A drone's arm folds down for transport; this piece joins it to the body. Datum: the pivot pin's axis, x outward, y along the pin, z up.
- Sits between two plates, inner faces at z = 1 and 36; both plates end at x = -16. Both have M4 clearance holes at x = -48 and -27, y = ±15; the lower also has 3.1 mm holes for 3 mm locating pins at x = -37.5, y = ±15.
- Pin: 6 mm, with an 8 mm collar on the -y side; outer faces at y = ±19. Disc springs under its nut, 12.5 mm across, press on the +y face with 1.8 kN and clamp that ear against the knuckle's 12 mm bush flange.
- The arm's knuckle, 12 mm round, turns between y = -11.1 and 10.9.
- Raised, the arm bears on x = -4, from z = 12 to 36. Folded 90°, it stops at x = -6.5, below the pin; two in six stop at 82°.
- A sprung 6 mm bolt on the arm, at x = -10, drops to z = 24 and must ride up by itself. The arm's hood round it is 19.8 mm wide and reaches back to x = -15, with its underside at z = 29.5.
- A 14 mm cable bush along x at z = 15.
- Load: 54 N upward at x = 418.
- 360 a year.

The load is 54 × 0.418 = 22.6 N m. Taken between the pin and the middle of the bearing face, 24 mm higher, it is about 940 N. I mill the block from 6061-T6, with the profile and pin hole from one side, so that ears and bearing face agree.

Two cheeks 8 mm wide run back between the plates, with M4 threads 8 mm deep above and below. Between and through them I take out what carries little. The ears have a 7 mm radius. The weaker one keeps 3 mm round the collar's hole, and half the load on 2 × 3 × 7.9 mm is only 10 MPa. The springs squeeze the other ear: 1.8 kN on a ring 12 mm outside and 6 mm inside is 21 MPa.

A bridge joins the cheeks and holds the bolt's 6.4 mm hole. Its front edge has a 45° ramp, 2.5 mm high, that lifts the bolt as the arm comes up. Below the pin a heel stops the folded arm. It has an M3 thread, so a screw head gives the 82° stop and all six blocks stay alike.

CAD program (CadQuery, mm):

```python
"""Hinge block."""

import math
import cadquery as cq

PITCH = {2.5: 0.45, 3: 0.5, 4: 0.7, 5: 0.8, 8: 1.25}
CORE = {2.5: 2.05, 3: 2.5, 4: 3.3, 5: 4.2}  # tap drills
RUN_OUT = 3  # pitches of drilled hole under a blind thread
LEAD_IN = 0.5
ARM_Z = 498
PLATE_T = 2
BELLY_Z = 482
BAY_H = 35
FLOOR_Z = BELLY_Z + PLATE_T
ROOF_Z = FLOOR_Z + BAY_H
PIVOT_DROP = 15
PIVOT_Z = ARM_Z - PIVOT_DROP
PIN_D = 6
PIN_COLLAR_D = 8
BLOCK_BACK, BLOCK_FACE, BLOCK_W, BLOCK_GAP = -54, -4, 38, 22
BLOCK_LOW, BLOCK_TOP = FLOOR_Z - PIVOT_Z, ROOF_Z - PIVOT_Z
BLOCK_SCREWS = [(x, y) for x in (-48, -27) for y in (-15, 15)]
BLOCK_TAP = 8
BLOCK_PINS = [(-37.5, -15), (-37.5, 15)]
BLOCK_WINDOW = (-37.5, 12, 25)  # middle, length, height
EAR_R = 7
HEEL_BACK, HEEL_FACE, HEEL_LOW = -13, -6.5, -17
STOP_SCREW_Z = -13.5
BRIDGE_BACK, BRIDGE_LOW, BRIDGE_TOP = -17, 23, 29
RAMP, RAMP_W = 2.5, 10  # at 45 degrees: it lifts the latch as the arm is raised
SIDE_R, END_R = 3.5, 5.5  # inside corners that the cutters leave
KNUCKLE_W = 19.8
BUSH_FLANGE_T = 1
FORK_FAR = KNUCKLE_W / 2 + BUSH_FLANGE_T  # the pin draws the knuckle against this ear
LOOM_WAY = 14
LATCH_X = -10
LATCH_HOLE = 6.4
CLOCK_PIN = (3, 6)


def polar(r, angle):
    return (r * math.cos(math.radians(angle)), r * math.sin(math.radians(angle)))


def slab(x0, x1, y0, y1, z0, z1):
    return cq.Workplane("XY", origin=(x0, y0, z0)).box(x1 - x0, y1 - y0, z1 - z0, centered=False)


def tapped(part, plane, points, d, depth):
    """A blind thread into -z, with the drilled hole under it."""
    places = cq.Workplane(plane)
    part = part.copyWorkplane(places).pushPoints(points).hole(d, depth)
    return part.copyWorkplane(places).pushPoints(points).hole(CORE[d], depth + RUN_OUT * PITCH[d])


def block_side():
    ear_top = math.sqrt(EAR_R**2 - BLOCK_FACE**2)
    return (
        cq.Workplane("XZ", origin=(0, BLOCK_W / 2, 0))
        .moveTo(BLOCK_BACK, BLOCK_LOW)
        .lineTo(HEEL_BACK, BLOCK_LOW)
        .lineTo(HEEL_BACK, HEEL_LOW)
        .lineTo(HEEL_FACE, HEEL_LOW)
        .lineTo(*polar(EAR_R, -55))
        .threePointArc((EAR_R, 0), (BLOCK_FACE, ear_top))
        .lineTo(BLOCK_FACE, BLOCK_TOP)
        .lineTo(BLOCK_BACK, BLOCK_TOP)
        .close()
        .extrude(BLOCK_W)
        .edges(
            cq.selectors.NearestToPointSelector((BLOCK_FACE, 0, ear_top))
            + cq.selectors.NearestToPointSelector((HEEL_BACK, 0, BLOCK_LOW))
        )
        .fillet(SIDE_R)
    )


middle, length, height = BLOCK_WINDOW
window = (
    cq.Workplane("XY", origin=(middle, 0, (BLOCK_LOW + BLOCK_TOP) / 2))
    .box(length, BLOCK_W, height)
    .edges("|Y")
    .fillet(END_R)
)
block = block_side().cut(window)

# open between the cheeks
block = block.cut(
    slab(BLOCK_BACK - 10, BRIDGE_BACK, -BLOCK_GAP / 2, BLOCK_GAP / 2, BLOCK_LOW, BLOCK_TOP)
    .edges("|Z")
    .fillet(END_R)
)
block = block.cut(slab(BLOCK_BACK, BLOCK_FACE, -BLOCK_GAP / 2, BLOCK_GAP / 2, BRIDGE_TOP, BLOCK_TOP))

# the knuckle's room
block = block.cut(
    slab(HEEL_FACE, HEEL_FACE + 2 * EAR_R, FORK_FAR - BLOCK_GAP, FORK_FAR, HEEL_LOW - 10, BRIDGE_LOW)
    .edges("|X")
    .fillet(END_R)
)

block = block.cut(
    cq.Workplane("YZ", origin=(BRIDGE_BACK - END_R, 0, PIVOT_DROP))
    .circle(LOOM_WAY / 2)
    .extrude(HEEL_FACE - BRIDGE_BACK + END_R)
)
block = block.copyWorkplane(cq.Workplane("XY", origin=(LATCH_X, 0, BRIDGE_TOP))).cskHole(
    LATCH_HOLE, LATCH_HOLE + 2 * LEAD_IN, 90, BRIDGE_TOP - PIVOT_DROP
)

block = block.cut(
    cq.Workplane("XZ", origin=(0, RAMP_W / 2, 0))
    .polyline([(BLOCK_FACE, BRIDGE_TOP - RAMP), (BLOCK_FACE, BRIDGE_TOP), (BLOCK_FACE - RAMP, BRIDGE_TOP)])
    .close()
    .extrude(RAMP_W)
)
for y in (RAMP_W / 2, -RAMP_W / 2):
    cone = cq.Solid.makeCone(0, RAMP, RAMP, cq.Vector(BLOCK_FACE, y, BRIDGE_TOP - RAMP), cq.Vector(0, 0, 1))
    block = block.cut(cq.Workplane(obj=cone))

block = block.cut(
    cq.Workplane("XY", origin=(0, 0, BLOCK_LOW))
    .pushPoints(BLOCK_PINS)
    .circle(CLOCK_PIN[0] / 2)
    .extrude(PIVOT_DROP - BLOCK_LOW)
)
block = block.copyWorkplane(cq.Workplane("YZ", origin=(HEEL_FACE, 0, STOP_SCREW_Z))).hole(3, HEEL_FACE - HEEL_BACK)

for z, way in ((BLOCK_TOP, 1), (BLOCK_LOW, -1)):
    block = tapped(block, cq.Plane((0, 0, z), (1, 0, 0), (0, 0, way)), BLOCK_SCREWS, 4, BLOCK_TAP)

for plane, y, d in (("ZX", BLOCK_W / 2, PIN_D), ("XZ", -BLOCK_W / 2, PIN_COLLAR_D)):
    block = block.copyWorkplane(cq.Workplane(plane, origin=(0, y, 0))).cskHole(
        d, d + 2 * LEAD_IN, 90, BLOCK_W / 2
    )  # H7

result = block
```
